This is the block that a table clock stands on. Take the centre of its underside as datum. Two upright M6 studs come down through it at 37 mm left and right of centre. Each carries a 15 mm collar that bears on the top face, and reaches 22.5 mm below that face. A washer 18 mm across, a lock washer and a nut, 8.4 mm thick together, go on from below and must stay hidden. Each nut pulls with 830 N. A round iron ballast, 46 mm across and 28 mm high, has to fit inside, centred 9 mm behind the middle. A 1 mm felt, set in 2 mm from the edges, covers the underside.

The clock's centre of mass is 86 mm above the table and 2 mm forward. It must right itself from 15°. The case above is 150 mm wide and 89 mm deep, and the block should stay within that outline. Indoor use; 5,000 a year.

Tilt sets the least depth: 86 × tan 15° + 2 = 25 mm of felt in front of the middle. I make the block 145 × 75 × 35 mm, which gives 35.5 mm and stays inside the case's outline.

Beech is hard enough for the collars and takes black paint well. It is sawn with the grain along its length, then routed in two set-ups. All outer edges get a 1 mm radius, so that the paint doesn't thin there.

The nut recesses are 20 mm across and 23 mm deep. They leave 12 mm of wood under the collars, and the stud then stands about 2 mm through its nut. The stud holes are 6.5 mm.

The ballast pocket is 48 mm across and 29 mm deep, 1 mm larger all round for a rough casting and glue. It leaves 6 mm of wood above, 4.5 mm behind and 4 mm between pocket and recesses.

CAD program (FreeCAD, mm):

```python
"""Base."""

import FreeCAD as App
import Part
from FreeCAD import Vector

BASE_L, BASE_W, BASE_H, BASE_EDGE = 145, 75, 35, 1
BASE_HOLE, RECESS_D, RECESS_DEEP = 6.5, 20, 23  # stud holes and nut recesses
WEIGHT_D, WEIGHT_H, WEIGHT_Y, WEIGHT_GAP = 46, 28, 9, 1  # cast iron ballast, set back to balance the glass
POST_X = 37

posts = [Vector(-POST_X, 0, 0), Vector(POST_X, 0, 0)]

base = Part.makeBox(BASE_L, BASE_W, BASE_H, Vector(-BASE_L / 2, -BASE_W / 2, 0))
base = base.makeFillet(BASE_EDGE, base.Edges)

for post in posts:
    base = base.cut(Part.makeCylinder(BASE_HOLE / 2, BASE_H, post))
    base = base.cut(Part.makeCylinder(RECESS_D / 2, RECESS_DEEP, post))

base = base.cut(
    Part.makeCylinder(WEIGHT_D / 2 + WEIGHT_GAP, WEIGHT_H + WEIGHT_GAP, Vector(0, WEIGHT_Y, 0))
)

result = base
Part.show(result)
```
